Silicone oil falls from a reservoir to a pump's inlet through this pipe, at 7 L/min or more and down to -80 °C. The pump must never draw air, so any bubble has to find its own way back up. In the reservoir the return line ends under the oil, and a float switch stops the pump before the outlet runs dry.

At the bottom the pipe stands upright in a socket of the stainless inlet piece, 19.2 mm wide and 2 mm deep, with a 16.5 mm passage below. Call the socket's floor the origin. At the top it meets a stainless bellows with a plain end, 19.05 mm outside and 1.2 mm thick. That end also points straight down, 30 mm forward, 19 mm to the left and 186.2 mm up.

The bellows takes up shrinkage and tolerances. Both joints must stay tight for good without gaskets. The pressure is only that of the oil's own column. 150 a year.

Permanent joints without gaskets, at -80 °C, mean welding, so the pipe is 304 stainless tube. I match the bellows' end, 19.05 x 1.2 mm, for a butt weld without a step. The 16.65 mm bore keeps 7 L/min down to 0.54 m/s, which is gentle on the suction side.

The two ends lie 35.5 mm apart sideways. A horizontal run would trap air, so the pipe takes the offset as one slope: 35.5 mm over a fall of 120 mm, only 16.5° from upright. With the pump at rest, bubbles rise along its whole length. While it runs they do not: the oil falls at 0.54 m/s, but a bubble that fills this bore climbs at only about 0.35 x √(9.81 x 0.01665) = 0.14 m/s, and small ones at no more than about 0.25 m/s. So the pipe alone does not keep air from a running pump. After each filling the oil must stand for some minutes before the pump starts. The first oil round the loop then drives the air left there out of the return, under the reservoir's oil, where the outlet can draw it in. So the pump at first runs only in short bursts, with some minutes' rest after each, until no more bubbles come up in the reservoir. From then on the reservoir's covered return and its float switch have to keep air out.

Two bends of 57 mm radius, three times the diameter, keep the tube round. They leave 8 mm straight under the bellows and 41 mm above the socket, so both welds lie on straight tube and the torch can get round the lower one. The pipe is bent from annealed tube in one piece. After welding, pickling paste takes the heat tint off both welds, which passivating alone would leave; the paste is kept off the bellows' thin folds and rinsed away.

The part in OpenSCAD (millimetres):

```openscad
// Down pipe. The origin is the middle of its upper end, at the bellows; x points forward, y to the left and z up.
// The socket's floor, from which the brief measures, lies at [-30, -19, -186.2].

$fn = 96;

TUBE = 25.4;
PAD_T = 2;
CASTER_T = 8;
BASE_Z = PAD_T + CASTER_T;
FLOOR_Z = BASE_Z + TUBE;
OUTLET = [-270, -150];
OUTLET_Z = 425;
SHAFT_HEIGHT = 88.9;
PUMP = [-32, -169, FLOOR_Z + SHAFT_HEIGHT];
INLET_U = 268;
INLET_SEAT = 11;
GASKET_T = 1.5;
UNION_BODY_L = 22;
BELLOWS_L = 80;
DOWN_TUBE = [19.05, 1.2, 57];  // diameter, wall, bend radius
INLET_X = PUMP.x - INLET_U;
BELLOWS_TOP = OUTLET_Z - GASKET_T - UNION_BODY_L;
DOWN_PIPE = [
    [OUTLET.x, OUTLET.y, BELLOWS_TOP - BELLOWS_L],
    [OUTLET.x, OUTLET.y, 305],
    [INLET_X, PUMP.y, 185],
    [INLET_X, PUMP.y, PUMP.z + INLET_SEAT]
];

d = DOWN_TUBE[0];
wall = DOWN_TUBE[1];
radius = DOWN_TUBE[2];

eps = 0.01;
bend_steps = 16;

// The same line with its first point at the origin.
points = [for (p = DOWN_PIPE) p - DOWN_PIPE[0]];

// Both bends lie in one upright plane through the sloping leg.
leg = points[2] - points[1];
run = norm([leg.x, leg.y]);
bend = atan2(run, -leg.z);
tangent = radius * tan(bend / 2);

// Straights and tangent arcs through the corners,
// as [distance along the run, height, tilt from vertical].
function centre_line(extra = 0) = [
    [0, extra, 0],
    for (i = [0 : bend_steps])
        let (t = bend * i / bend_steps)
        [radius * (1 - cos(t)), points[1].z + tangent - radius * sin(t), t],
    for (i = [0 : bend_steps])
        let (t = bend * (1 - i / bend_steps))
        [run - radius * (1 - cos(t)), points[2].z - tangent + radius * sin(t), t],
    [run, points[3].z - extra, 0]
];

// A round rod along the stations of a centre line.
module swept(line, d) {
    n = $fn;
    last = len(line) - 1;
    polyhedron(
        points = [
            for (s = line, k = [0 : n - 1])
                let (a = 360 * k / n, x = d / 2 * cos(a), y = d / 2 * sin(a))
                [s[0] + x * cos(s[2]), y, s[1] + x * sin(s[2])]
        ],
        faces = [
            [for (k = [n - 1 : -1 : 0]) k],
            for (i = [0 : last - 1], k = [0 : n - 1])
                let (j = (k + 1) % n)
                [i * n + k, i * n + j, (i + 1) * n + j, (i + 1) * n + k],
            [for (k = [0 : n - 1]) last * n + k]
        ],
        convexity = 4
    );
}

rotate([0, 0, atan2(leg.y, leg.x)])
    difference() {
        swept(centre_line(), d);
        swept(centre_line(eps), d - 2 * wall);
    }
```
